Tank and batteries of a spraying drone hang on two round tubes, 30 mm across with 1.5 mm walls, bolted under the flat hub plate at four places. At each place the tube's axis runs level, 20 mm below the plate, and an M6 bolt rises through an 8 mm sleeve that spans from the plate to 40 mm below it, where the bolt's 13.6 mm head bears; one of these parts fills the space above the tube and one the space below. Each place carries up to 500 N without the tube denting or rolling, out of doors, and the yearly total is 1,200.

A round tube against a flat plate touches along a line and would dent. The part therefore needs one flat face and one hollow of 15 mm radius. That is a constant section, so I extrude it in 6063, saw it to length and drill it.

The space above the tube is the same as the space below, 5 mm at the crown, so one part serves both when turned over. The section is 26 mm wide and 10 mm high. Its hollow takes 22 mm of the tube's width, enough to keep it from rolling.

A length of 24 mm along the tube spreads 500 N over roughly 480 mm², about 1 MPa. The 8.3 mm hole lets the sleeve pass. The sleeve takes the bolt's clamp force, so the seat only has to locate the tube and carry the hanging load.

The part in CadQuery (millimetres):

```python
"""Hanger seat."""

import cadquery as cq

ARM_Z = 746
CRUSH_HOLE = 8.3
BRACKET_LOW = -40
FLOOR_T = 3
FLOOR_Z = ARM_Z + BRACKET_LOW
UNDER_Z = FLOOR_Z - FLOOR_T
HANGER_D = 30
HANGER_Z = 683
SEAT_W, SEAT_L, SEAT_H = 26, 24, 10  # one over the tube and one under it

hanger = (
    cq.Workplane("YZ")
    .center(0, HANGER_Z - UNDER_Z)
    .circle(HANGER_D / 2)
    .extrude(SEAT_L, both=True)
)

seat = (
    cq.Workplane("XY", origin=(0, 0, -SEAT_H))
    .box(SEAT_L, SEAT_W, SEAT_H, centered=(True, True, False))
    .edges("|X")
    .fillet(0.6)
    .cut(hanger)
    .faces(">Z")
    .workplane(origin=(0, 0, 0))
    .hole(CRUSH_HOLE)
)

result = seat
```
